- Carries the spindle of a subsea tapping machine between its column and its gearbox. Datum: the column's top face, z up.
- Column: 400 mm outside, 250 mm bore, eight M16 threads on 355 mm, the first 22.5° from the +x axis.
- Gearbox floor at z 300: 235 mm bore, eight M16 clearance holes on 268 mm, the first also 22.5° from +x, and an 8 mm locating dowel on the same circle, at +x.
- Two tapered roller bearings, 140 × 210 × 45 mm: the lower at z -20 to 25, the upper at z 275 to 320. A nut on the spindle sets them.
- Loads: 100 kN along the axis either way; 3,500 N m of gearbox reaction; 23 kN sideways at z 445.
- Gear oil inside, sea outside, equal pressure within 0.5 bar.
- Two are needed each year.

The side load acts 147 mm above the upper bearing. With 295 mm between the bearings, the upper one sees 23 × 442 / 295 = 34 kN, so both cups must sit truly in line.

I turn the neck from S355 hollow bar and grind both 210 mm seats in one setting. A welded neck would have to be machined again after welding. Between the seats the bore is 190 mm. That leaves a 10 mm shoulder behind each cup, and the shoulders carry the 100 kN in either direction.

The barrel is 300 mm outside, enough for the M16 threads on 268 mm. A 400 × 35 mm flange meets the column, with room for screw heads beside the barrel. Each end has a 20 mm spigot with an O-ring groove, so centring and sealing share one surface. The lower bearing seat uses the inside of its spigot, which costs no extra height.

The model, in CadQuery:

```python
"""Neck."""

import math
import cadquery as cq

PITCH = {3: 0.5, 5: 0.8, 6: 1, 8: 1.25, 10: 1.5, 12: 1.75, 16: 2, 20: 2.5, 24: 3, 36: 4}
CORE = {3: 2.5, 5: 4.2, 6: 5, 8: 6.8, 10: 8.5, 12: 10.2, 16: 14, 20: 17.5, 24: 21, 36: 32}
CLEAR = {3: 3.2, 6: 6.6, 8: 9, 10: 11, 12: 13.5, 16: 17.5, 20: 22, 36: 39}
SLIP = 0.1
CUP_FIT = 0.04
GROOVE_DEPTH = 3
GROOVE_WIDTH = 5.5
SPIGOT_H = 20
BODY_D = 400
BODY_TOP = 5630
BODY_MOUTH = 250
HEAD_Z = 5930
NECK_D, NECK_FLANGE_T, NECK_SPIGOT, NECK_BORE = 300, 35, 235, 190
SPINDLE_BEARING = (140, 210, 45)


def polar(r, degrees):
    return r * math.cos(math.radians(degrees)), r * math.sin(math.radians(degrees))


def ring(pcd, count, start=0):
    return [polar(pcd / 2, start + 360 * k / count) for k in range(count)]


NECK_SCREWS = ring(355, 8, 22.5)
FLOOR_SCREWS = ring(268, 8, 22.5)
FLOOR_DOWELS = ring(268, 1)


def half_section(*points):
    """The sketch of a turned piece from (diameter, z) or (diameter, z, chamfer)."""
    plain, corners = [cq.Vector(p[0] / 2, p[1], 0) for p in points], []
    for k, point in enumerate(points):
        neighbours = (plain[k - 1], plain[(k + 1) % len(plain)])
        corners += [plain[k] + (n - plain[k]).normalized() * point[2] for n in neighbours] if len(point) > 2 else [plain[k]]
    return cq.Workplane("XZ").polyline([(c.x, c.y) for c in corners]).close()


def seal_groove(d, z):
    low, high, floor = z - GROOVE_WIDTH / 2, z + GROOVE_WIDTH / 2, d - 2 * GROOVE_DEPTH
    return (d - SLIP, low), (floor, low), (floor, high), (d - SLIP, high)


def drilled(body, points, z, d, depth):
    return body.cut(cq.Workplane("XY", origin=(0, 0, z)).pushPoints(points).circle(d / 2).extrude(-depth))


def tapped(body, points, z, d, depth):
    body = drilled(body, points, z, d, depth)
    return drilled(body, points, z, CORE[d], depth + 3 * PITCH[d])


h, seat, width = HEAD_Z - BODY_TOP, SPINDLE_BEARING[1] - CUP_FIT, SPINDLE_BEARING[2]
part = half_section(
    (seat, -SPIGOT_H, 1), (BODY_MOUTH - SLIP, -SPIGOT_H, 1.5), *seal_groove(BODY_MOUTH, -SPIGOT_H / 2), (BODY_MOUTH - SLIP, 0),
    (BODY_D, 0, 1), (BODY_D, NECK_FLANGE_T, 2), (NECK_D, NECK_FLANGE_T), (NECK_D, h, 1),
    (NECK_SPIGOT - SLIP, h), *seal_groove(NECK_SPIGOT, h + SPIGOT_H / 2), (NECK_SPIGOT - SLIP, h + SPIGOT_H, 1.5),
    (seat, h + SPIGOT_H, 1), (seat, h + SPIGOT_H - width), (NECK_BORE, h + SPIGOT_H - width),
    (NECK_BORE, width - SPIGOT_H), (seat, width - SPIGOT_H),
).revolve(360, (0, 0, 0), (0, 1, 0))
part = drilled(part, NECK_SCREWS, NECK_FLANGE_T, CLEAR[16], NECK_FLANGE_T)
part = tapped(part, FLOOR_SCREWS, h, 16, 30)
part = drilled(part, FLOOR_DOWELS, h, 8, 18)

result = part
```
